With this lever the user switches a dispenser's stopcock between pouring and purging, a turn of 90° that must end at a firm stop each way and show its setting at a glance. The stopcock's 12 mm stem rises 10 mm above a flat deck; it has three flats, 4.5 mm from its axis and 90° apart, and a groove 2 mm wide and 11.3 mm across, centred 5 mm below its top. The deck is 1.8 mm thick and has two opposite curved slots round that axis, from 8.0 to 10.4 mm radius and 120° long, and a collar stands 11.6 mm behind the axis. Seen from above and counted anticlockwise from the collar's direction, the slots start at 30° and 210°. With the stopcock set to pour, the stem's flats face 0°, 180° and 270°; to purge, it turns 90° anticlockwise. The stem sinks by a few tenths as the stopcock wears. Users may force the stops with 0.9 Nm; steam at 121 °C; 10,000 a year.

The lever is blue polypropylene, so its direction shows against the casing. It is made in a two-part mould and cored from below to side walls of about 1.8 mm. The blade's top and the boss behind the flats are thicker, about 2.8 mm, so the blade may show a slight sink.

The 21 mm hub clears the collar by 1.1 mm. It stands 0.6 mm above the deck, which leaves room for the stem to sink. The blade reaches 20 mm from the axis, so 0.9 Nm takes 45 N of finger force.

The socket copies the three flats and so goes on one way only. A small bead inside it drops into the stem's groove. In the mould this bead is an undercut of 0.25 mm, and the core's steel stands close round the boss, which therefore can't spring outward to let go. So the socket's core pin must travel out with the lever for the boss's full 9.2 mm, and only then is the lever pushed off the pin.

Two lugs reach down through the deck's slots. Each spans 30°, which leaves 90° of the 120° slot for the turn. At 9.2 mm radius each lug takes 0.9 / (2 x 0.0092) = 49 N on a face of 1.8 x 1.8 mm, or 15 MPa, about half of what polypropylene yields at.

The part in FreeCAD (millimetres):

```python
"""Lever, set to pour.

The origin lies on the stem's axis at the hub's underside, LEVER_GAP above the deck.
+X points to the collar, and the blade lies along -X.
DECK_Z and BODY_Z are heights above the dispenser's foot; STEM_TOP counts from BODY_Z.
"""

import FreeCAD as App
import Part
from FreeCAD import Vector
from math import radians, tan

WALL = 1.8
DRAFT = 0.5
TIGHT = 0.09
SLOPE = tan(radians(DRAFT))
DECK_Z = 76
HUB_D = 21
LEVER_H = 11.5
LEVER_GAP = 0.6
BLADE_L = 20
BLADE_W = 6.5
BODY_Z = 45
STEM_D = 12
STEM_TOP = 41
STEM_FLAT = 4.5
STEM_NOTCH_DOWN = 5
STEM_BEAD = 0.25
LUG_IN, LUG_OUT, LUG_FROM, LUG_ARC = 8.3, 10.1, 30, 30

ORIGIN, Z_AXIS = Vector(0, 0, 0), Vector(0, 0, 1)


def turned(*points, arc=360):
    """Revolves an outline of (radius, z) about the Z axis."""
    outline = [Vector(x, 0, z) for x, z in points]
    return Part.Face(Part.makePolygon(outline + outline[:1])).revolve(ORIGIN, Z_AXIS, arc)


def post(d, z0, z1, taper):
    """A round of diameter d at z0 that narrows by its draft toward z1."""
    h = abs(z1 - z0)
    top = d / 2 - h * tan(radians(taper))
    return Part.makeCone(d / 2, top, h, Vector(0, 0, z0), Vector(0, 0, z1 - z0))


def block(x0, x1, y0, y1, h, taper):
    """A block on z = 0 whose four sides lean inward by their draft."""
    d = h * tan(radians(taper))
    # a wedge narrows along Y, so it is made lying down and then stood up
    wedge = Part.makeWedge(x0, 0, -y1, -y1 + d, x0 + d, x1, h, -y0, -y0 - d, x1 - d)
    return wedge.rotated(ORIGIN, Vector(1, 0, 0), 90)


def sectors(count, start, arc, *points):
    """Evenly spaced sectors of an outline of (radius, z), the first from the angle start."""
    sector = turned(*points, arc=arc)
    return [sector.rotated(ORIGIN, Z_AXIS, start + 360 * k / count) for k in range(count)]


under, stem_top, lug = LEVER_H - WALL, BODY_Z + STEM_TOP - DECK_Z - LEVER_GAP, -WALL - LEVER_GAP
r, bead, notch = (STEM_D - TIGHT) / 2, STEM_D / 2 - STEM_BEAD, stem_top - STEM_NOTCH_DOWN

# with three flats, and a bead for the stem's notch
flat = STEM_FLAT - 0.03 + SLOPE * stem_top
flats = block(-flat, flat, -flat, 20 - flat, LEVER_H, taper=DRAFT)
socket = turned(
    (0, 0), (r + 0.1, 0), (r + 0.04, notch - 0.9), (bead, notch + 0.2), (bead, notch + 0.85), (r + 0.04, notch + 0.98),
    (r, stem_top - 0.5), (r - 0.3, stem_top), (0, stem_top),
).common(flats)

blade = block(-BLADE_L, 0, -BLADE_W / 2, BLADE_W / 2, LEVER_H - 1.5, taper=1.5)
tip = [e for e in blade.Edges if e.CenterOfMass.x < 1 - BLADE_L and e.CenterOfMass.z > LEVER_H - 2]
blade = blade.makeFillet(4.5, tip)
rim = [
    e for e in blade.Edges
    if abs(e.CenterOfMass.y) > 1 and e.CenterOfMass.z > 1 and e.CenterOfMass.x < -1
]
blade = blade.makeFillet(0.8, rim)

hub = post(HUB_D, 0, LEVER_H, taper=1)
hub = hub.makeFillet(0.6, [e for e in hub.Edges if e.CenterOfMass.z > LEVER_H - 0.01])
lever = hub.fuse(blade).removeSplitter()
joint = [
    e for e in lever.Edges
    if -11 < e.CenterOfMass.x < -9 and abs(e.CenterOfMass.y) < 4 and 1 < e.CenterOfMass.z < LEVER_H
]
lever = lever.makeFillet(0.8, joint)

# coring, boss and stop lugs
# the hub core's seam is turned to where a lug covers it
hub_core = post(HUB_D - 2 * WALL, 0, under, taper=1).rotated(ORIGIN, Z_AXIS, LUG_FROM + LUG_ARC / 2)
blade_core = block(-(BLADE_L - 2.4), 0, WALL - BLADE_W / 2, BLADE_W / 2 - WALL, under - 2.5, taper=1.5)
lugs = sectors(
    2, LUG_FROM, LUG_ARC,
    (LUG_IN, lug), (LUG_OUT, lug), (LUG_OUT, under), (LUG_IN - 0.1, under), (LUG_IN, 0),
)
result = (
    lever.cut(hub_core)
    .cut(blade_core)
    .fuse(post(STEM_D + 2.6, under, 0.5, taper=DRAFT))
    .fuse(lugs)
    .cut(socket)
    .removeSplitter()
)
Part.show(result)
```
